This hull keeps spray mist off a drone's frame and steadies six arm sockets of up to 49 N m each; 60 are needed a year. From the floor's underside, x forward and y left, a 400 mm deck lies on the rim at 160 mm, a 380 mm plate drops through the mouth onto the floor, hoses run inside out to 220 mm radius, 36 mm up, and socket collars, 68.7 mm across and 20 long, end 312 mm out on axes at 30°, 90° and so on, rising 5.5° from 53 mm height. The floor passes M5 screws 184 mm out and 21.3 either side of each arm and at (±105, ±110.4), M3 at (±71 and ±89, ±80), (-57, 163), (-19, 163), M4 at (-6, 165), (90, 159), and openings of 36 mm (centre), 24 (-175, -12), 16 (-171, 39), (100, 143) and 10.5 (-86, 155).

A closed hull with six hollow stubs wants to be one piece without seams, and 60 a year justifies only a simple mould. I mould it rotationally in PA6 with a 2 mm wall and rout the openings afterwards.

The waist is 496 mm across, and the rounded flank below it leaves about 9 mm outside the outermost hose. The mouth is 383 mm: the plate drops in with 1.5 mm all round, and the deck still rests on 8.5 mm of lip. A 68 mm blend at each stub's root spreads the arm's load into the soft shell.

Moulded bores are not accurate enough for a bonded joint, so each stub is bored to 69 mm, 60 mm deep. That leaves a 1.5 mm wall and 0.15 mm a side for epoxy round the collar.

Nylon creeps under a tight screw. The M5 holes are therefore 10.2 mm and the two inner M3 rows 8.2 mm, to take metal rings as thick as the floor. The remaining M3 and M4 screws carry little and get plain clearance holes.

The part in FreeCAD (millimetres):

```python
"""Body. The floor's underside lies at z = 410, so heights here are 410 more than in the brief."""

import FreeCAD as App
import Part
from FreeCAD import Vector
from math import cos, pi, radians, sin, sqrt, tan

BELLY, RIM = 410, 570
WAIST_Z, WAIST_R, FLANK_R, BODY_EDGE_R = 497, 248, 100, 6
SHELL = 2  # wall
MOUTH_R = 191.5
STUB_END, STUB_BLEND = 312, 68
ARMS = [-30 + 60 * k for k in range(6)]
ARM_ROOT_Z = 463
DIHEDRAL = 5.5
ARM_D = 72
SHELL_BORE = 69
BORE_DEPTH = 60
FOOT_SCREW_R = 184
BELLY_HOLE_D = 16
MAIN_HOLE_R = 175
MAIN_HOLE_AT = 184
MAIN_HOLE_D = 24
PACK_HOLE_AT = 167
OUTLET_HOLE_D = 36
SPACER_RING = {3: 8, 5: 10}  # metal rings in the belly's skin take the screws' clamping force
FOOT_Y = 231
SPLAY = 17
BAR_T = 12
BAR_W = 25
RAIL_NUT_X = 105
FOOT_Z = BAR_W / 2 * sin(radians(SPLAY))
RAIL_Y = FOOT_Y - (BELLY - BAR_T - FOOT_Z) * tan(radians(SPLAY))
FOOT_SCREW_Y = (RAIL_Y - FOOT_SCREW_R / 2) / cos(pi / 6)  # brings one screw of each arm at 30, 150, 210 and 330 degrees in line with the screws at x = -105 and 105
HANGER_AT = 80
HANGER_PITCH = 18
PUMP_Y = 155
METER_X = -38
MANIFOLD_X = -86
SMALL_HOLE_D = 10.5
PUMP_LUGS = [(-6, 10), (90, 4)]
METER_LUGS = [(-19, 8), (19, 8)]
CLEAR = {2.5: 2.9, 3: 3.4, 4: 4.5, 5: 5.5}
SIGNS = (-1, 1)
CORNERS = [(1, 1), (-1, 1), (-1, -1), (1, -1)]


def polar(r, angle):
    return r * cos(radians(angle)), r * sin(radians(angle))


def turned_by(angle, x, y):
    return x * cos(radians(angle)) - y * sin(radians(angle)), x * sin(radians(angle)) + y * cos(radians(angle))


ARM = [App.Placement(Vector(0, 0, ARM_ROOT_Z), App.Rotation(Vector(0, 0, 1), a) * App.Rotation(Vector(0, 1, 0), -DIHEDRAL)) for a in ARMS]
FOOT_SCREWS = [turned_by(a, FOOT_SCREW_R, s * FOOT_SCREW_Y) for a in ARMS for s in SIGNS]
RAIL_NUTS = [(x * RAIL_NUT_X, y * RAIL_Y) for x, y in CORNERS]
HANGERS = [(x * HANGER_AT, y * HANGER_AT) for x, y in CORNERS]
HANGER_SCREWS = [(x + s * HANGER_PITCH / 2, y) for x, y in HANGERS for s in SIGNS]
PUMP_SCREWS = [(x, PUMP_Y + y) for x, y in PUMP_LUGS]
METER_SCREWS = [(METER_X + x, PUMP_Y + y) for x, y in METER_LUGS]
MAIN_HOLE, PACK_HOLE, PUMP_HOLE = polar(MAIN_HOLE_R, MAIN_HOLE_AT), polar(MAIN_HOLE_R, PACK_HOLE_AT), polar(MAIN_HOLE_R, 55)
BELLY_HOLES = [(OUTLET_HOLE_D, [(0, 0)]), (MAIN_HOLE_D, [MAIN_HOLE]), (BELLY_HOLE_D, [PACK_HOLE, PUMP_HOLE]), (SMALL_HOLE_D, [(MANIFOLD_X, PUMP_Y)])]
SKIN_HOLES = [(SPACER_RING[5] + 0.2, FOOT_SCREWS + RAIL_NUTS), (SPACER_RING[3] + 0.2, HANGER_SCREWS), (CLEAR[4], PUMP_SCREWS), (CLEAR[3], METER_SCREWS)]


def rod(arm, start, end, d):
    """A cylinder along an arm, between two distances from the arm's root."""
    base = arm.multVec(Vector(start, 0, 0))
    way = arm.multVec(Vector(end, 0, 0)) - base
    return Part.makeCylinder(d / 2, way.Length, base, way)


def holes(places, d, z0, z1):
    return [Part.makeCylinder(d / 2, z1 - z0, Vector(x, y, z0)) for x, y in places]


def rounded_edge(z, side, wall):
    """Three points of the arc between the flat at z and the flank; side is -1 at the belly, 1 at the rim."""
    waist = Vector(WAIST_R - FLANK_R, 0, WAIST_Z)
    dz = z - side * BODY_EDGE_R - WAIST_Z
    to_centre = Vector(sqrt((FLANK_R - BODY_EDGE_R) ** 2 - dz ** 2), 0, dz)
    centre = waist + to_centre
    flat = Vector(0, 0, side)
    flank = Vector(to_centre).normalize()
    middle = (flat + flank).normalize()
    return [centre + way * (BODY_EDGE_R - wall) for way in (flat, middle, flank)]


def hull(wall=0):
    """The body as it leaves the mould, or with a wall the room inside it."""
    low = rounded_edge(BELLY, -1, wall)
    high = rounded_edge(RIM, 1, wall)
    bottom, top = Vector(0, 0, BELLY + wall), Vector(0, 0, RIM - wall)
    section = [
        Part.LineSegment(bottom, low[0]),
        Part.Arc(low[0], low[1], low[2]),
        Part.Arc(low[2], Vector(WAIST_R - wall, 0, WAIST_Z), high[2]),
        Part.Arc(high[2], high[1], high[0]),
        Part.LineSegment(high[0], top),
        Part.LineSegment(top, bottom),
    ]
    face = Part.Face(Part.Wire([curve.toShape() for curve in section]))
    body = face.revolve(Vector(0, 0, 0), Vector(0, 0, 1), 360)
    body = body.fuse([rod(arm, WAIST_R - 40, STUB_END - wall, ARM_D - 2 * wall) for arm in ARM])
    roots = [e for e in body.Edges if isinstance(e.Curve, Part.BSplineCurve)]  # where the stubs leave the flank
    return body.makeFillet(STUB_BLEND + wall, roots)


part = hull().cut(hull(SHELL))
part = part.cut(holes([(0, 0)], 2 * MOUTH_R, RIM - 5, RIM + 1))
part = part.cut([rod(arm, STUB_END - BORE_DEPTH, STUB_END + BORE_DEPTH, SHELL_BORE) for arm in ARM])  # bored for the sockets
for d, places in BELLY_HOLES + SKIN_HOLES:
    part = part.cut(holes(places, d, BELLY - 1, BELLY + SHELL + 1))

result = part
Part.show(result)
```
